Survey cameras on a robot's head must return to their exact direction after an exchange. This part joins one camera to the head's base plate. Datum: a point on the plate's top, under the camera's optical axis; x along that axis, y across, mm.

- Base plate: M3 threads at (0, ±20); 4 mm pins at (9, 19) and (−9, −19), standing 5 proud, one round and one relieved to 3.97, driven in once the camera is in place.
- Camera: 29 × 29 body, 136 g, with M3 threads in its underside at (±7, 0), 6 deep.
- Optical axis: 19.5 above the plate.
- Head cover: the lens stands in a closed ring of it with 0.5 play all round, so the camera is drawn 24 back along x before it is lifted.
- Under the plate: the pins' holes run right through its 5 mm. At the front camera only, the front lidar's bracket, 4 thick, lies against the underside and covers them.
- Direction after refitting: within 0.2°.
- The camera stays on this part when both are lifted out, and the screws to the plate are driven from above with the camera in place.
- Indoor use, driving shocks to 3 g.
- 100 a year.

The optical axis settles the thickness: 19.5 mm less half the camera's 29 mm leaves 5 mm. A flat piece of 6061-T6 plate gives that without machining its faces. I laser-cut the outline and make the holes in a jig.

The camera is screwed on from below. Those two M3 holes are countersunk, so nothing stands out of the face that lies on the base plate. The screws to the plate sit at y ±20, outside the camera's 14.5 mm half width, so a key reaches them from above.

The pins' holes are reamed to 4.03 mm and lie 42 mm apart on a diagonal. With about 0.08 mm of play in all, the saddle can turn by 0.08/42, roughly 0.1°. Placing the pins straight across would bring them into the screws.

The pins also bar the way out. The saddle would have to rise 5 mm to clear them, but the lens has only 0.5 mm of play in the head cover's ring, and while they stand it can't slide back either. So before each exchange both pins must be knocked out downward through the plate and caught below; they are driven in again from above once the camera is back, the relieved one with its narrow way along the diagonal. Under the front camera a plain lidar bracket would block this and keep that camera in, so I ask the bracket's designer for two 5 mm holes right through its 4 mm, in line with the pins at (9, 19) and (−9, −19). They leave 0.5 mm all round each pin on its way down.

The outline, 28 × 50 mm with 4 mm corners, is just large enough to surround these holes.

The part in CadQuery (millimetres):

```python
"""Camera saddle."""

import cadquery as cq

PLATE = 5
DOWEL_FREE = 4.03
SADDLE_W = 50
SADDLE_L = 28
SADDLE_PITCH = 40
SADDLE_DOWEL = (9, 19)
CLEAR = {3: 3.4, 4: 4.5, 5: 5.5, 6: 6.6, 8: 9}
SIDES = (1, -1)

SADDLE_HOLES = [(0, side * SADDLE_PITCH / 2) for side in SIDES]
SADDLE_SINKS = [(way * 7, 0) for way in SIDES]
SADDLE_DOWELS = [(side * SADDLE_DOWEL[0], side * SADDLE_DOWEL[1]) for side in SIDES]

saddle = (
    cq.Workplane("XY")
    .rect(SADDLE_L, SADDLE_W)
    .extrude(PLATE)
    .edges("|Z")
    .fillet(4)
    .faces(">Z")
    .workplane(origin=(0, 0, 0))
    .pushPoints(SADDLE_HOLES)
    .hole(CLEAR[3])
    .faces("<Z")
    .workplane(origin=(0, 0, 0))
    .pushPoints(SADDLE_SINKS)
    .cskHole(CLEAR[3], 2.24 * 3, 90)
    .faces(">Z")
    .workplane(origin=(0, 0, 0))
    .pushPoints(SADDLE_DOWELS)
    .hole(DOWEL_FREE)
)

result = saddle
```
